- Closes the short stretch of a hanging robot's body between its drive yoke and its end bulkhead, against spray to IP65.
- X from the yoke's flat rear face, Y from the mid-plane, Z from the keel.
- Outside: continues the yoke's outline, half widths 151 at Z 210, 154 at 160, 146 at 90, 118 at 16; shoulders rise to Z 272 beside the running gear.
- Deck: 8 mm plate, underside at Z 202, edges at Y ±106, M4 screws from above at X 32, Y ±98.5.
- Bulkhead: 10 mm plate at X 42 to 52, its top edge under the deck at Z 202, the rest of its edge 9 mm inside the body's outline, with M4 screws at (Y, Z) = (±130, 186) and (±98, 37). These stand inside the foam, so each has an O-ring under its head.
- Foam strips 3 mm thick seal the yoke's face, the deck and the bulkhead, squeezed by about a third.
- It carries only itself. 50 a year.

This ring has inward flanges at both ends and hollow shoulders between them. A mould would need a collapsing core, which 50 a year can't pay for, so it is sintered from PA12 in one piece and painted.

The wall is 4 mm. Toward the yoke a flange 8 mm thick reaches 20 mm inward and gives the foam a flat face. Toward the bulkhead a 16 mm thick ring does the same and holds the brass inserts, with round bosses where a screw stands near its inner edge. The bulkhead sinks into a pocket 10 mm deep with 0.3 mm of play at its sides and belly, and 2.3 mm above its top edge.

Two ledges, 12 mm high, run under the deck's edges and take its M4 inserts. All foam grooves are 2 mm deep, so the plates stop on nylon and the foam is never crushed further.

The last 31 mm of the outside taper in by 6. This leaves a lip of only 2.7 mm round the bulkhead's outer edge, the outer wall's thinnest place.

The model, in CadQuery:

```python
"""Rear shell, cut from the skin of the whole car: X runs from the car's nose, and the yoke's rear face is at X 428."""

import cadquery as cq

SIDES = (1, -1)
INSERT_HOLE = {3: 4, 4: 5.6, 6: 8}  # for knurled heat-set inserts
CAR_A = 480
DRIVE_X = 378
HITCH_Z = 102
DECK_Z, SHOULDER_Z, BELLY_Z = 210, 272, 7
SHOULDER, CREASE, WIDEST, WAIST = (124, SHOULDER_Z), (151, DECK_Z), (154, 160), (151.5, 101)
STEP, KNEE, BILGE = (146, 90), (135, 47), (118, 16)
FIN_INSIDE = (122, 114)
END_TAPER, END_INSET = 31, 6
WALL, SEAM = 4, 0.2
RIM_LENGTH, RIM_INSET, LEDGE_Y, LEDGE_Z = 8, 20, 87, 190  # the shells' flanges
SHELL_DROP = 2  # this shell goes on so much low, clear of the deck's foam, and is then lifted
DECK_T, DECK_Y = 8, 106
DECK_UNDER = DECK_Z - DECK_T
BULKHEAD_T = 10
BULKHEAD_INSET = 9
GASKET_T, GASKET_GROOVE = 3, 2  # self-adhesive closed-cell EPDM foam, squeezed by a third
RIM_GASKET, DECK_GASKET = (11, 17), (88.5, 93.5)
SHELL_SCREW_Y, SHELL_SCREW_END = 98.5, 20
RIM_SCREWS = [(s * y, z) for s in SIDES for y, z in ((130, 186), (98, 37))]
YOKE_L = 100
YOKE_TO = DRIVE_X + YOKE_L / 2


def station(x):
    """The plane across X at x, with (y, z) on it."""
    return cq.Workplane("YZ", origin=(x, 0, 0))


def block(xs, ys, zs):
    return cq.Workplane("XY", origin=(xs[0], ys[0], zs[0])).box(
        xs[1] - xs[0], ys[1] - ys[0], zs[1] - zs[0], centered=False
    )


def body_section(x, inset=0):
    """The body across X: sloping shoulders, curved sides, a step, and a crowned belly."""

    def left(point):
        return -point[0], point[1]

    section = (
        station(x)
        .moveTo(*left(BILGE))
        .threePointArc((0, BELLY_Z), BILGE)
        .lineTo(*KNEE)
        .lineTo(*STEP)
        .lineTo(*WAIST)
        .threePointArc(WIDEST, CREASE)
        .lineTo(*SHOULDER)
        .lineTo(*left(SHOULDER))
        .lineTo(*left(CREASE))
        .threePointArc(left(WIDEST), left(WAIST))
        .lineTo(*left(STEP))
        .lineTo(*left(KNEE))
        .close()
    )
    return section.offset2D(-inset, "intersection") if inset else section


def body(xs, inset=0, below=None):
    """A straight stretch of the body."""
    stretch = body_section(xs[0], inset).extrude(xs[1] - xs[0])
    if below:
        stretch = stretch.intersect(block((xs[0] - 1, xs[1] + 1), (-200, 200), (-below, below)))
    return stretch


def channel(inset=0):
    """The channel between the fins."""
    lean = (FIN_INSIDE[0] - FIN_INSIDE[1]) / (SHOULDER_Z - DECK_Z)
    foot, top = FIN_INSIDE[0] + inset, FIN_INSIDE[1] + inset - 10 * lean
    return (
        station(-1)
        .polyline([
            (-foot, DECK_Z - inset),
            (foot, DECK_Z - inset),
            (top, SHOULDER_Z + 10),
            (-top, SHOULDER_Z + 10),
        ])
        .close()
        .extrude(CAR_A + 20)
    )


def skin(start, length):
    """The car's outside from start to its end, as one solid."""
    taper = length - END_TAPER
    end = cq.Solid.makeLoft([body_section(taper).val(), body_section(length, END_INSET).val()], True)
    return body((start, taper)).union(cq.Workplane(obj=end)).cut(channel())


def room(xs):
    """What a shell leaves free inside, clear of the ledge that carries the deck."""
    ledge = FIN_INSIDE[0] - 12
    return (
        body(xs, WALL, below=SHOULDER_Z - 20)
        .cut(channel(WALL))
        .cut(block((xs[0] - 1, xs[1] + 1), (-ledge, ledge), (LEDGE_Z, DECK_Z)))
    )


def rim_groove(x, room=0.6):
    """A groove round the rim that turns in under the deck, where the deck's gasket butts on it."""
    (outer, inner), top = RIM_GASKET, DECK_UNDER - GASKET_GROOVE + GASKET_T
    xs, beside = (x, x + GASKET_GROOVE), DECK_GASKET[0] - room
    return (
        body(xs, outer - room, below=top + room)
        .cut(body(xs, inner + room, below=top + outer - inner - room))
        .cut(block(xs, (-beside, beside), (HITCH_Z, DECK_Z)))
    )


start = YOKE_TO + SEAM
seat = CAR_A - BULKHEAD_T
through = (start - 1, CAR_A + 1)

# the stretch of the car's skin, hollowed between rims and opened for the deck
shell = (
    skin(start, CAR_A)
    .cut(room((start + RIM_LENGTH, CAR_A - 26)))
    .cut(body(through, RIM_INSET, below=LEDGE_Z))
    .cut(block(through, (-LEDGE_Y, LEDGE_Y), (LEDGE_Z - 2, DECK_Z)))
    .cut(block(through, (-DECK_Y - 0.3, DECK_Y + 0.3), (DECK_UNDER, DECK_Z + 1)))
)
shell = shell.cut(
    cq.Workplane("XY", origin=(0, 0, DECK_UNDER))
    .pushPoints([(CAR_A - SHELL_SCREW_END, s * SHELL_SCREW_Y) for s in SIDES])
    .circle(INSERT_HOLE[4] / 2)
    .extrude(-(8 + 1))
)

# a straight strip of gasket on each ledge, and one round the front rim
half = (DECK_GASKET[1] - DECK_GASKET[0]) / 2 + 0.6
for s in SIDES:
    y = s * sum(DECK_GASKET) / 2
    shell = shell.cut(
        block(
            (start + GASKET_GROOVE, seat - GASKET_GROOVE),
            (y - half, y + half),
            (DECK_UNDER - GASKET_GROOVE, DECK_UNDER),
        )
    )
shell = shell.cut(rim_groove(start))

# the bulkhead's seat
shell = (
    shell.union(station(seat).pushPoints(RIM_SCREWS).circle(12 / 2).extrude(-14))
    .cut(body((seat, seat + 2 * BULKHEAD_T), BULKHEAD_INSET - 0.3, below=DECK_UNDER + SHELL_DROP + 0.3))
    .cut(rim_groove(seat - GASKET_GROOVE))
    .cut(station(seat).pushPoints(RIM_SCREWS).circle(INSERT_HOLE[4] / 2).extrude(-(8 + 1)))
)

result = shell
```
